The lid of a pickle jar needs something to lift it by, and this piece is also the highest ornament on the set.

Datum: the lid's flat top, with its centre as axis.
- The top is flat for 15.7 mm across, in 1.0 mm sheet, with a 5.0 mm centre hole. The inside of the lid is open to reach the joint.
- Finger and thumb lift it, often wet. Lid and knob together weigh under 1 N.
- A carrying handle passes overhead, and a hand must fit beneath it: stay under 43 mm high.
- Late Victorian character, leaf and flower, good from front and back.
- Vinegar vapour, hand washing, and a colour to match silver tableware.
- We need 1,500 a year.

The load is trivial, so grip and ornament decide the form. Open work with detail on both faces suits investment casting, here in phosphor bronze, silvered after soldering.

A spigot 4.6 mm in diameter drops through the 5.0 mm hole as cast. It is 3 mm long, so 2 mm shows inside for the solder. The metal is also fed through it, which keeps the gate's mark out of sight.

Above a ringed stem, a cross bar carries a pointed arch. The piece is 28.6 mm wide and 33.8 mm high, within the 43 mm. Scrolls at the bar's ends and a row of beads up the arch give wet fingers an edge.

The arch's rib is only 2 mm wide, though 4 mm deep from front to back. A pedestal, a daisy and a hanging leaf join into one column from the bar to the arch's point and brace it. The scallops inside the arch are 1.8 mm thick, so there are no feather edges to fill.

CAD program (CadQuery, mm):

```python
"""Finial."""

import math

import cadquery as cq

SPIGOT_D = 4.6
FINIAL_SPIGOT = 3.0
STEM = [(8.5, 0, 0), (8.5, 1, 0.3), (7.9, 1.3, 0.2), (8.5, 1.7, 0.3), (8.3, 2.4, 0.4), (6.8, 2.5, 0.2), (6, 4.2, 2), (3.2, 4.7, 0.3),
        (3.2, 5.3, 0.2), (4.3, 5.5, 0.4), (4.3, 6.6, 0.4), (3.2, 6.9, 0.2), (3.4, 8.6, 1.5), (4.6, 10, 0)]
BAR_Z, BAR_H, BAR_EDGE = 9.7, 2.1, [(-12, 1.2), (0, 5), (12, 1.2)]  # its edge in plan
NICKS, NICK_R = (0.32, 0.44, 0.56, 0.68), 0.35  # shares of that edge
GADROONS, GADROON_R, GADROON_AT = 10, 0.9, (3.1, 8.2)
PEARLS, PEARL_R, PEARL_AT = 30, 0.55, (6.0, 3.5)
SCROLL, SCROLL_R, SCROLL_EYE = (12.2, 9.5), 2.1, (0.9, 0.3)
RIB, RIB_SECTION = [(10.7, 11), (7.4, 21.5), (-0.8, 30.9)], (1.0, 2.0)
BEADS, BEAD_COUNT, BEAD_R, TOP_BEAD_Z = [(11.8, 13.4), (8.6, 22.7), (3.1, 29.9)], 6, 1.5, 32.3
SCALLOPS, SCALLOP_R, WEB = [(8.3, 14.4), (7.2, 18.2), (5.5, 21.8), (3.3, 25.2), (1, 27.2)], 1.8, 1.8
LEAF = [(0, 22.4, 0), (1, 22.4, 0), (2, 26, 5), (0.5, 29.5, 0), (0, 29.5, 0)]
DAISY_Z, DAISY_D, DAISY_T, DAISY_RAYS, RAY, RAY_DEPTH = 19.7, 6.4, 3.2, 8, (1.6, 0.55), 0.4
PEDESTAL, PEDESTAL_TOP, PEDESTAL_Z = (8.0, 5.0), (2.8, 2.0), 17.0


def profile(rows):
    """A line through (x, y, corner radius) rows."""
    line = cq.Workplane("XZ").moveTo(*rows[0][:2])
    for before, (x, y, r), after in zip(rows, rows[1:], rows[2:]):
        if r == 0:
            line = line.lineTo(x, y)
            continue
        corner = cq.Vector(x, y)
        back = (cq.Vector(*before[:2]) - corner).normalized()
        ahead = (cq.Vector(*after[:2]) - corner).normalized()
        setback = r / math.tan(back.getAngle(ahead) / 2)
        start, end = corner + back * setback, corner + ahead * setback
        line = line.lineTo(start.x, start.y).tangentArcPoint((end.x, end.y), relative=False)
    return line.lineTo(*rows[-1][:2])


def button(d, thickness):
    return cq.Workplane("XZ").circle(d / 2).extrude(thickness / 2, both=True).edges("%CIRCLE").fillet(0.6)


# half of the pointed arch
rib = cq.Workplane("XZ").moveTo(*RIB[0]).threePointArc(*RIB[1:])
section = cq.Plane(origin=rib.val().startPoint(), xDir=(0, 1, 0), normal=rib.val().tangentAt(0))
side = cq.Workplane(section).ellipse(RIB_SECTION[1], RIB_SECTION[0]).sweep(rib)
row = cq.Edge.makeThreePointArc(*[cq.Vector(*point) for point in BEADS])
side = side.union(
    cq.Workplane("XZ").pushPoints([row.positionAt(k / (BEAD_COUNT - 1)) for k in range(BEAD_COUNT)]).sphere(BEAD_R)
)
for x, z in SCALLOPS:
    side = side.union(button(2 * SCALLOP_R, WEB).translate((x, 0, z)))
side = side.intersect(cq.Workplane("XY").box(50, 50, 100, centered=(False, True, True)))

finial = (
    profile(STEM)
    .lineTo(0, STEM[-1][1])
    .lineTo(0, -FINIAL_SPIGOT)
    .lineTo(SPIGOT_D / 2, -FINIAL_SPIGOT)
    .lineTo(SPIGOT_D / 2, 0)
    .close()
    .revolve(360, (0, 0, 0), (0, 1, 0))
)
finial = finial.union(
    cq.Workplane("XY", origin=(0, 0, GADROON_AT[1])).polarArray(GADROON_AT[0], 0, 360, GADROONS).sphere(GADROON_R)
)
finial = finial.union(
    cq.Workplane("XY", origin=(0, 0, PEARL_AT[1])).polarArray(PEARL_AT[0], 0, 360, PEARLS).sphere(PEARL_R)
)

# the cross bar swells over the stem
(x0, y0), (x1, y1), (x2, y2) = BAR_EDGE
bar = (
    cq.Workplane("XY", origin=(0, 0, BAR_Z))
    .moveTo(x0, y0)
    .threePointArc((x1, y1), (x2, y2))
    .lineTo(x2, -y2)
    .threePointArc((x1, -y1), (x0, -y0))
    .close()
    .extrude(BAR_H)
)
edge = cq.Edge.makeThreePointArc(*[cq.Vector(*point) for point in BAR_EDGE])
nicks = [edge.positionAt(share) for share in NICKS]
bar = bar.cut(
    cq.Workplane("XY", origin=(0, 0, BAR_Z))
    .pushPoints([(p.x, way * p.y) for way in (1, -1) for p in nicks])
    .circle(NICK_R)
    .extrude(BAR_H)
)
finial = finial.union(bar).union(side).union(side.mirror("YZ"))

finial = finial.union(
    cq.Workplane("XY", origin=(0, 0, SCROLL[1])).pushPoints([(way * SCROLL[0], 0) for way in (1, -1)]).sphere(SCROLL_R)
)
for way in (1, -1):
    for y in (1, -1):
        eye = cq.Solid.makeTorus(
            *SCROLL_EYE, cq.Vector(way * SCROLL[0], y * (SCROLL_R - 0.15), SCROLL[1]), cq.Vector(0, -1, 0)
        )
        finial = finial.cut(cq.Workplane(obj=eye))
finial = finial.union(cq.Workplane("XY", origin=(0, 0, TOP_BEAD_Z)).sphere(BEAD_R))

pedestal = (
    cq.Workplane("XY", origin=(0, 0, BAR_Z + BAR_H))
    .ellipse(PEDESTAL[0] / 2, PEDESTAL[1] / 2)
    .workplane(offset=PEDESTAL_Z - BAR_Z - BAR_H)
    .ellipse(PEDESTAL_TOP[0] / 2, PEDESTAL_TOP[1] / 2)
    .loft()
)
finial = finial.union(pedestal)

# the leaf that hangs from the point
finial = finial.union(profile(LEAF).close().revolve(360, (0, 0, 0), (0, 1, 0)))

finial = finial.union(button(DAISY_D, DAISY_T).translate((0, 0, DAISY_Z)))
for y in (-DAISY_T / 2, DAISY_T / 2 - RAY_DEPTH):
    finial = finial.cut(
        cq.Workplane("XZ", origin=(0, y, DAISY_Z))
        .polarArray(DAISY_D / 4, 0, 360, DAISY_RAYS)
        .slot2D(*RAY)
        .extrude(-RAY_DEPTH)
    )

result = finial
```
